The upper end of each frame beam on our indoor chair is an open mouth, 64 mm high and 24 mm wide inside, with sharp corners. A 10 mm plate stands upright in the middle of it and runs on out of the beam. The plate has a hole up to 28 mm high, which runs from 36 mm inside the beam's end to 5 mm outside it. That leaves a slot 64 × 7 mm on either side of the plate.

Please design something to close these slots, so that fingers, dirt and cleaning cloths stay out. Behind the beam's end, 36 mm of depth is free. The piece carries no load beyond a push from a finger, but it is wiped daily with disinfectant and must not work loose or rattle. It should finish level with the beam's end. One design has to fit all four slots of a chair, so we need 800 a year.

The slot is narrow and the load is close to nothing, so fit matters more than strength.

- **Body:** a shallow box, 63.4 × 6.4 mm outside. That leaves a nominal 0.3 mm a side in the 64 × 7 slot for a gap-filling glue. Printing strays by some 0.3 mm, so with only 0.05 mm a side a plug can come out at 64.2 × 7.2 mm and not go in. At the size I chose, the same error gives 63.7 × 6.7 mm, which still enters. The beam and the plate stray too, so the fit is still to be tested.
- **Depth:** 8 mm of the 36 available. This gives the glue a wall to hold on, and keeps the plug square as it is pushed in.
- **Walls:** 1.5 mm all round, with the back left open. A solid block would only use more powder.
- **Symmetry:** it is the same about both middle planes, so one piece fits either side of the plate and cannot go in upside down.
- **Hole in the plate:** the plugs don't close this. It crosses the beam's end, and leaves an opening 10 mm wide and about 20 mm high between the two plugs, where dirt gets into the beam. So I ask the plate's designer for a round hole instead, 26 mm across, from 36 mm to 10 mm inside the beam's end. It ends 2 mm behind the plugs, and solid plate then fills the gap between them. Until the plate has that hole, the opening stays.

PA12 stands up to wiping. I print it in a powder bed, where hundreds of pieces this small share one build and no mould has to be paid for. The front face is plain and flush with the beam.

CAD program (CadQuery, mm):

```python
"""Beam plug. Closes the beam's mouth on one side of the plate (LADDER_Y), and is open at the back. x = 0 is the beam's end, x runs out of the beam, and y is the slot's height."""

import cadquery as cq

PLAY = 0.6  # both sides together: a print strays by some 0.3, and glue fills the gap
BEAM_H = 70
BEAM_W = 30
BEAM_WALL = 3
BEAM_Y = (248, 248 + BEAM_W)
LADDER_Y = (258, 268)
PACKER_T = LADDER_Y[0] - BEAM_Y[0] - BEAM_WALL

half, width, wall = BEAM_H / 2 - BEAM_WALL - PLAY / 2, (PACKER_T - PLAY) / 2, 1.5
plug = (
    cq.Workplane("XY", origin=(-8, 0, 0))
    .box(8, 2 * half, 2 * width, centered=(False, True, True))
    .faces("<X")
    .shell(-wall)
)

result = plug
```
